The control board and the safety relay of a mobile robot are to be wired on the bench and dropped into the chassis as one unit, on this part, of which 1,000 a year are needed. The chassis offers four M4 threads in a 215 x 64 mm rectangle on level bosses; from its centre, along the long side, the 140 x 84 mm board is centred at -25 mm with M3 fixings 130 x 74 mm apart, and the relay at +75 mm, 45 mm wide, 260 g, with M4 fixings 78 mm apart across the tray. It rides over 4 mm sills all day, dry but dusty.

Board and relay together are light, but they shake, and the bosses stand 215 apart. I fold a shallow channel from 2 mm aluminium sheet, 237 x 100, with a 14 mm lip along both long sides. The lips raise the section's stiffness from 67 to about 2,500 mm⁴, against a flat sheet of the same width.

At 100 wide the floor between the bends takes the relay's 88 mm mounting plate. The ends stay open, so leads can leave there.

Standoffs pressed into four 4.2 holes carry the board clear of the metal, and clinch nuts in two 5.4 holes take the relay's screws, so nothing needs a spanner from below. 5052 folds without cracking and needs no coating indoors. Laser and press brake make it without tooling of its own.

The part in FreeCAD (millimetres):

```python
"""Control tray, drawn where it stands in the robot: the centre of its four chassis screws is at x = 33, y = -334, its underside at z = 45, and its long side runs along x."""

import math

import FreeCAD as App
import Part
from FreeCAD import Vector

SIDES = (1, -1)  # left, right


def grid(across, along, at=(0, 0)):
    return [(at[0] + i * across / 2, at[1] + j * along / 2) for j in SIDES for i in SIDES]


CLEAR = {3: 3.4, 4: 4.5, 5: 5.5, 6: 6.6, 8: 9}  # ISO 273
PAD_Z = 45
SHEET = 2
TRAY_X, TRAY_Y, TRAY_LIP = (-85, 152), (-384, -284), 14
TRAY_SCREWS = grid(215, 64, (33, -334))
CONTROL_AT = (8, -334)
CONTROL_HOLES = (130, 74)
RELAY_AT = (108, -334)
RELAY_EARS = 78
CLINCH_HOLE = 5.4
STANDOFF_HOLE = 4.2
RELAY_SCREWS = [(RELAY_AT[0], RELAY_AT[1] + side * RELAY_EARS / 2) for side in SIDES]
CONTROL_POSTS = grid(*CONTROL_HOLES, CONTROL_AT)


def discs(points, d, z):
    return [Part.makeCylinder(d / 2, SHEET, Vector(x, y, z)) for x, y in points]


def folded(line, x):
    """The section of a bent sheet, with inside radii of one thickness. Every bend is a square left turn."""
    points = [Vector(x, y, z) for y, z in line]
    ways = [(b - a).normalize() for a, b in zip(points, points[1:])]
    lefts = [Vector(0, -way.z, way.y) * SHEET for way in ways]
    other = [points[0] + lefts[0], *[p + u + v for p, u, v in zip(points[1:], lefts, lefts[1:])], points[-1] + lefts[-1]]
    edges = [Part.LineSegment(points[k], other[k]).toShape() for k in (0, -1)]
    for side, radius in ((points, 2 * SHEET), (other, SHEET)):
        start = side[0]
        for p, u, v in zip(side[1:], ways, ways[1:]):
            a, b = p - u * radius, p + v * radius
            middle = p + (v - u) * (radius * (1 - math.sqrt(0.5)))
            edges.append(Part.LineSegment(start, a).toShape())
            edges.append(Part.Arc(a, middle, b).toShape())
            start = b
        edges.append(Part.LineSegment(start, side[-1]).toShape())
    return Part.Face(Part.Wire(Part.sortEdges(edges)[0]))


TRAY_FOLD = [(TRAY_Y[0], PAD_Z + TRAY_LIP), (TRAY_Y[0], PAD_Z), (TRAY_Y[1], PAD_Z), (TRAY_Y[1], PAD_Z + TRAY_LIP)]

body = folded(TRAY_FOLD, TRAY_X[0]).extrude(Vector(TRAY_X[1] - TRAY_X[0], 0, 0))
for places, d in ((TRAY_SCREWS, CLEAR[4]), (CONTROL_POSTS, STANDOFF_HOLE), (RELAY_SCREWS, CLINCH_HOLE)):
    body = body.cut(discs(places, d, PAD_Z))

result = body
Part.show(result)
```
